Body of a prosthetic knee's fluid brake, thigh side. Datum: knee axis and middle plane; x forward, y left, z up; angles from x.

- Bearings 58 × 7, outer faces at y ±22.5; behind each, a 0.3 shim and a 52.5 × 3.4 lip seal, then a side plate's rim, Ø52.2, which turns at y ±10.7 to ±11.35.
- 31 discs, Ø48.6, within y ±10.25; 21 teeth Ø3 on R24.2 at 15°, none at 45°, 165°, 285°.
- Stud M20 × 1.5, 9 long, at x 7, z 44; two 4 mm pins on R14.5 about it, at 45° and 225° from x in plan.
- Lock ratchet 8 wide, back at z −29.1; 3 mm dowels on R34.1 at −97°, −83°, −69°.
- Arms on y ±32: M3 at (x −1, z 37.5), (17, 36).
- Fluid bladder 7.2 × 23, its 11 mm cap, an M6 fill plug.
- Shin: clear of R32, R40 within y ±11.5; fork rings R31 from y ±23 to ±31.5. It folds back 120°. This part's stop faces lie at 33° and 120°; within y ±11 a flat back, 31 from the axis at 150°, meets the folding bumpers.

Loads: brake 40 Nm, lock 190, folded stop 300, straight stop 126 every step; landings 4 kN. Sea water outside. 1,000 yearly.

Everything hangs on one bore line, so this is a single billet of 7075-T6, milled and bored from both ends. The barrel is 62 mm across, which leaves 2 mm of wall round the 58 mm bearings and 1 mm to the shin.

The 48.8 mm bore gives the discs 0.1 mm all round. Its 21 round grooves, 3.2 mm wide, are broached for the teeth. At the three empty places I put 2.6 mm galleries, too narrow for a tooth, which carry fluid to every gap. A 3 mm slanting duct joins one to the bladder's chamber in the nose at 45°. Hard anodising protects the grooves from the steel teeth.

The crown rises to the stud's seat and ends in radial stop faces. The front stop works at every step, so its root has a 4.2 mm radius.

Below, two cheeks out to y ±11 hold the ratchet in an 8.1 mm slot. At 190 Nm the dowels share 190 / 0.0341 = 5.6 kN, 131 MPa in double shear.

The part in build123d (millimetres):

```python
"""Actuator housing."""

import math
from build123d import *

RIGHT, LEFT = SIDES = (-1, 1)
LINE_X = 7  # the stud's axis, ahead of the knee axis
FLEXION = 120
PITCH = {2: 0.4, 2.5: 0.45, 3: 0.5, 4: 0.7, 5: 0.8, 6: 1.0, 8: 1.25, 20: 1.5}
STUD_D = 20
STUD_L = 9
STUD_PIN_D = 4
STUD_PIN_R = 14.5
STUD_PIN_DEEP = 6.5
CROWN_Z = 44
BLADES, BLADE_T, BLADE_GAP = 63, 0.3, 0.025
SHEAR_OD = 48.4
BLADE_PLAY = 0.2
STACK = (BLADES * (BLADE_T + BLADE_GAP) + BLADE_GAP) / 2  # half the stack's width
GROOVE_D = 3.2
OUTER_TEETH = 24
OUTER_TOOTH_R = 24.2
HOUSING_BORE = SHEAR_OD + 2 * BLADE_PLAY
SPLINE_SHORT = 0.15
SEAL_BORE = 52.5
BEARING_OD = 58
BEARING_W = 7
SHIM_T = 0.3
FIT = 0.02
LEAD_IN = 0.4
GALLERIES, GALLERY_D, GALLERY_R, DUCT_D, DUCT_Y, DUCT_ANGLE = 3, 2.6, 24.8, 3, 7, 45
RESERVOIR_R, RESERVOIR_ANGLE, RESERVOIR_MOUTH_D = 38.2, 45, 12
CHAMBER_D, CHAMBER_Y, GLAND_D, GLAND_Y, GLAND_H, PLUG_SEAT_Y = 8, -10, 10, 14, 1.2, -18
CAP_D = 11
CAP_L = 6.8
RESERVOIR_BORES = [(RESERVOIR_MOUTH_D, GLAND_Y + GLAND_H + CAP_L), (CAP_D, GLAND_Y + GLAND_H), (GLAND_D, GLAND_Y), (CHAMBER_D, CHAMBER_Y)]  # each with the y of its floor
HOUSING_R, HOUSING_Y, WING_Y, WING_R = 31, 22.5, 32, 31.6
BEARING_Y = HOUSING_Y - BEARING_W
CROWN_REAR = (CROWN_Z * math.cos(math.radians(180 - FLEXION)) - HOUSING_R) / math.sin(math.radians(180 - FLEXION))
CROWN_FRONT, NOSE_R, NOSE_ANGLE, ROOT_R = 25, 45.3, 33, 4.2
KEEL_R, KEEL_FROM, KEEL_TO, KEEL_Y = 37.4, -104, -62, 11
STOP_ANGLE, STOP_ROOT_R = 120, 1
ARM_SCREWS = [(-1, 37.5), (17, 36)]
WING_HOLE_AT, WING_HOLE_D, WING_HOLE_DEEP = (8, 37.5), 8, 19  # the wings are drilled out for lightness
LOCK_W = 8
RATCHET_PIN_R, RATCHET_PINS, RATCHET_BACK_Z, RATCHET_PLAY = 34.1, (-97, -83, -69), -29, 0.1


def polar(r, angle):
    return r * math.cos(math.radians(angle)), r * math.sin(math.radians(angle))


def rounded(points):
    """A polygon of (x, y) or (x, y, corner radius)."""
    with BuildSketch() as sketch:
        with BuildLine():
            Polyline(*[p[:2] for p in points], close=True)
        make_face()
        for p in points:
            if len(p) > 2 and p[2]:
                fillet(sketch.vertices().sort_by_distance((p[0], p[1], 0))[0], p[2])
    return sketch.sketch


def discs(d, places=((0, 0),)):
    with BuildSketch() as sketch:
        with Locations(*places):
            Circle(d / 2)
    return sketch.sketch


def oblong(w, h, r=0, at=(0, 0), angle=0):
    with BuildSketch() as sketch:
        with Locations(at):
            RectangleRounded(w, h, r, rotation=angle) if r else Rectangle(w, h, rotation=angle)
    return sketch.sketch


def at_y(y):
    """The side view's plane (x, z) at y."""
    return Plane.XZ.offset(-y)


def across(sketch, y0, y1, mode=Mode.ADD):
    """Extrudes a side view from y0 to y1."""
    return extrude(at_y(min(y0, y1)) * sketch, amount=abs(y1 - y0), dir=(0, 1, 0), mode=mode)


def hole(at, along, d, depth, sink=0):
    with Locations(Plane(at, z_dir=along)):
        Cylinder(d / 2, depth, align=(Align.CENTER, Align.CENTER, Align.MIN), mode=Mode.SUBTRACT)
        if sink:
            Cone(sink / 2, d / 2, (sink - d) / 2, align=(Align.CENTER, Align.CENTER, Align.MIN), mode=Mode.SUBTRACT)


def core_size(d):
    return round(d - PITCH[d], 2 if d < 4 else 1)


def drilled_depth(d, depth):
    return round(depth + 2 * PITCH[d], 1)


def tapped(at, along, d, depth):
    """A blind thread, with its core hole two pitches deeper."""
    hole(at, along, d, depth)
    hole(at, along, core_size(d), drilled_depth(d, depth))


SPANNER_HOLES = [polar(STUD_PIN_R, angle) for angle in (45, 135, 225, 315)]
STUD_PINS = SPANNER_HOLES[::2]


def stud_pins(z):
    """Where the two pins enter the stud's seat."""
    return [(LINE_X + x, y, z) for x, y in STUD_PINS]


GALLERY_ANGLES = [RESERVOIR_ANGLE + 360 / GALLERIES * k for k in range(GALLERIES)]
OUTER_TOOTH_PLACES = [polar(OUTER_TOOTH_R, angle) for angle in range(0, 360, 360 // OUTER_TEETH) if angle not in GALLERY_ANGLES]
RESERVOIR_AT = polar(RESERVOIR_R, RESERVOIR_ANGLE)


def spline_bore():
    with BuildSketch() as sketch:
        Circle(HOUSING_BORE / 2)
        add(discs(GROOVE_D, OUTER_TOOTH_PLACES))
        add(discs(GALLERY_D, [polar(GALLERY_R, angle) for angle in GALLERY_ANGLES]))
    return sketch.sketch


def duct():
    """It is drilled aslant, from within the bore: its start, its way and its length."""
    (x, z), (out, back) = polar(1, RESERVOIR_ANGLE), polar(1, DUCT_ANGLE)
    lead, way = DUCT_D, Vector(out * x, -back, out * z)
    return Vector(x, 0, z) * HOUSING_BORE / 2 + Vector(0, DUCT_Y) - lead * way, way, lead + (RESERVOIR_R - HOUSING_BORE / 2 - DUCT_D / 2) / out


def under_ratchet(play=0):
    """All that lies below the ratchet's back."""
    return oblong(60, 20, 0, (0, RATCHET_BACK_Z - play - 10))


crown = [(CROWN_REAR, CROWN_Z, 1.5), (CROWN_FRONT, CROWN_Z, 1.5), (*polar(NOSE_R, NOSE_ANGLE), 1), (0, 0)]
back = 270 - FLEXION
step = polar(HOUSING_R / math.cos(math.radians(back - STOP_ANGLE)), STOP_ANGLE)
with BuildSketch() as barrel:
    Circle(HOUSING_R)
    add(rounded([step, *crown]))
    for angle, r in ((NOSE_ANGLE, ROOT_R), (STOP_ANGLE, STOP_ROOT_R)):
        fillet(barrel.vertices().sort_by_distance(polar(HOUSING_R, angle))[0], r)
with BuildSketch() as keel:
    Circle(KEEL_R)
    add(rounded([(0, 0), polar(60, KEEL_FROM), polar(60, KEEL_TO)]), mode=Mode.INTERSECT)
    Circle(HOUSING_R)
    for angle in (KEEL_FROM, KEEL_TO):
        fillet(keel.vertices().sort_by_distance(polar(HOUSING_R, angle))[0], ROOT_R)
with BuildSketch() as wing:
    add(rounded([(CROWN_REAR, 0), *crown]))
    add(barrel.sketch, mode=Mode.INTERSECT)
    Circle(WING_R, mode=Mode.SUBTRACT)
with BuildPart() as part:
    across(barrel.sketch, -HOUSING_Y, HOUSING_Y)
    across(keel.sketch, -KEEL_Y, KEEL_Y)
    across(under_ratchet(), -(LOCK_W + RATCHET_PLAY) / 2, (LOCK_W + RATCHET_PLAY) / 2, Mode.SUBTRACT)
    for side in SIDES:
        across(wing.sketch, side * HOUSING_Y, side * WING_Y)
    across(rounded([(0, 0), polar(HOUSING_R, back), step]), -KEEL_Y, KEEL_Y)
    across(spline_bore(), -HOUSING_Y, HOUSING_Y, Mode.SUBTRACT)
    for side in (RIGHT, LEFT):
        inward = (0, -side, 0)
        hole((0, side * HOUSING_Y, 0), inward, BEARING_OD - FIT, BEARING_W + SHIM_T, sink=BEARING_OD - FIT + 2 * LEAD_IN)
        hole((0, side * (BEARING_Y - SHIM_T), 0), inward, SEAL_BORE, BEARING_Y - SHIM_T - STACK + SPLINE_SHORT, sink=SEAL_BORE + 2 * LEAD_IN)
        hole((WING_HOLE_AT[0], side * WING_Y, WING_HOLE_AT[1]), inward, WING_HOLE_D, WING_HOLE_DEEP)
        for x, z in ARM_SCREWS:
            tapped((x, side * WING_Y, z), inward, 3, 8.5)
    across(discs(3 - FIT, [polar(RATCHET_PIN_R, a) for a in RATCHET_PINS]), -KEEL_Y, KEEL_Y, Mode.SUBTRACT)
    for d, floor in RESERVOIR_BORES:
        across(discs(d, [RESERVOIR_AT]), floor, WING_Y, Mode.SUBTRACT)
    across(discs(6, [RESERVOIR_AT]), PLUG_SEAT_Y, CHAMBER_Y, Mode.SUBTRACT)
    across(discs(RESERVOIR_MOUTH_D, [RESERVOIR_AT]), -WING_Y, PLUG_SEAT_Y, Mode.SUBTRACT)
    start, way, length = duct()
    hole(start, way, DUCT_D, length)
    tapped((LINE_X, 0, CROWN_Z), (0, 0, -1), STUD_D, STUD_L + 2.5)
    for at in stud_pins(CROWN_Z):
        hole(at, (0, 0, -1), STUD_PIN_D - FIT, STUD_PIN_DEEP)

result = part.part
```
